Steps the speed down in the middle of a servo's gear train.

- It turns on a fixed, hardened 2 mm pin between two plastic faces 6.3 mm apart. Heights are from the lower face.
- A steel wheel drives it. The wheel's 2 mm thick web sits round the pinion from 0.05 to 2.05 mm and passes 0.145 N m at stall.
- It drives a hardened wheel of 35 teeth, module 0.4, 20°, shift -0.4, at 9 mm centre distance and 3.5:1. That wheel's face lies from 3.5 to 5.9 mm.
- About 800 rpm, both ways, greased.
- 20,000 a year.

The ratio gives 10 teeth of module 0.4. The tooth force is 0.145 N m / 2 mm = 72 N, which bends a tooth with about 270 MPa. Brass has no margin there, so I use 42CrMo4, turned, reamed and hobbed, then hardened through to 50 HRC and tempered tough.

A shift of +0.4 nearly removes the undercut of so small a pinion. It also raises the root to 3.32 mm, which leaves 0.64 mm of wall round the bore. The bore is 2.03 mm, for 0.03 mm of running play.

The lower 2 mm are turned down to 4.52 mm. That leaves stubs of the teeth, 0.6 mm high, and the driving wheel is pressed over them, so the torque passes by form. The step also sets how far the wheel goes on. At 6 mm long, the pinion has 0.3 mm of end play between the plastic faces.

CAD program (OpenSCAD, mm):

```openscad
// Second pinion, drawn upside down: z = 0 is its upper end in the servo, and the turned-down end, at z = 4 to 6 here, is the lower one there.

$fn = 96;

// Gear
gear_module = 0.4;
teeth = 10;
shift = 0.4;
backlash = 0.01;
angle = 20;
root_fillet = 0.35;  // modules

pin_bore = 2.03;
bell_deep = 3;
bell_high = 5;
length = 6;
stub_d = 4.5;
stub_length = bell_high - bell_deep;
press = 0.02;
lead_in = 0.3;
edge = 0.1;

tip_d = gear_module * (teeth + 2 + 2 * shift);
root_d = gear_module * (teeth - 2.5 + 2 * shift);

arc_steps = 16;
eps = 0.01;

function polar(r, a) = [r * cos(a), r * sin(a)];

function involute(a) = tan(a) * 180 / PI - a;

// Half the angle that a tooth spans at radius r.
function half_tooth(r) =
    let (
        pitch_r = gear_module * teeth / 2,
        thick = gear_module * (PI / 2 + 2 * shift * tan(angle)) - backlash,
        roll = acos(min(1, pitch_r * cos(angle) / r))
    )
    thick / (2 * pitch_r) * 180 / PI + involute(angle) - involute(roll);

// Points on the arc from a through b to c, without c itself.
function arc(a, b, c) =
    let (
        u = b - a,
        v = c - a,
        uu = u * u,
        vv = v * v,
        centre = a + [v[1] * uu - u[1] * vv, u[0] * vv - v[0] * uu] / (2 * cross(u, v)),
        r = norm(a - centre),
        start = atan2(a[1] - centre[1], a[0] - centre[0]),
        sweep = 2 * atan2(cross(u, c - b), u * (c - b))
    )
    [for (i = [0 : arc_steps - 1]) centre + polar(r, start + sweep * i / arc_steps)];

// An involute outline with an arc for each flank, tip and root; the first tooth lies on +X. The roots are rounded over the height hollow.
module toothed(tip, root, hollow = 0) {
    step = 360 / teeth;
    radii = [root / 2 + hollow, (root / 2 + hollow + tip / 2) / 2, tip / 2];
    polygon([
        for (k = [0 : teeth - 1])
            let (
                rise = [for (r = radii) polar(r, k * step - half_tooth(r))],
                fall = [for (i = [2 : -1 : 0]) polar(radii[i], k * step + half_tooth(radii[i]))],
                onward = polar(radii[0], (k + 1) * step - half_tooth(radii[0]))
            )
            each concat(
                arc(rise[0], rise[1], rise[2]),
                arc(rise[2], polar(tip / 2, k * step), fall[0]),
                arc(fall[0], fall[1], fall[2]),
                arc(fall[2], polar(root / 2, (k + 0.5) * step), onward)
            )
    ]);
}

// A turned piece, from (diameter, z) points.
module turned(points) {
    rotate_extrude()
        polygon([for (p = points) [p[0] / 2, p[1]]]);
}

// A bore with both mouths broken, from its upper end down.
function bore(d, z0, z1) = [
    [d + 2 * edge, z1],
    [d, z1 - edge],
    [d, z0 + edge],
    [d + 2 * edge, z0]
];

// A pinion's blank, with its upper end turned down to a seat for the wheel.
function pinion_outside() =
    let (stub = stub_d + press)
    [
        [tip_d - 2 * lead_in, 0],
        [tip_d, lead_in],
        [tip_d, length - stub_length],
        [stub, length - stub_length],
        [stub, length - lead_in],
        [stub - 1.2 * lead_in, length]
    ];

intersection() {
    turned(concat(pinion_outside(), bore(pin_bore, 0, length)));
    translate([0, 0, -eps])
        linear_extrude(length + 2 * eps)
            toothed(tip_d + 0.03, root_d, hollow = root_fillet * gear_module);
}
```
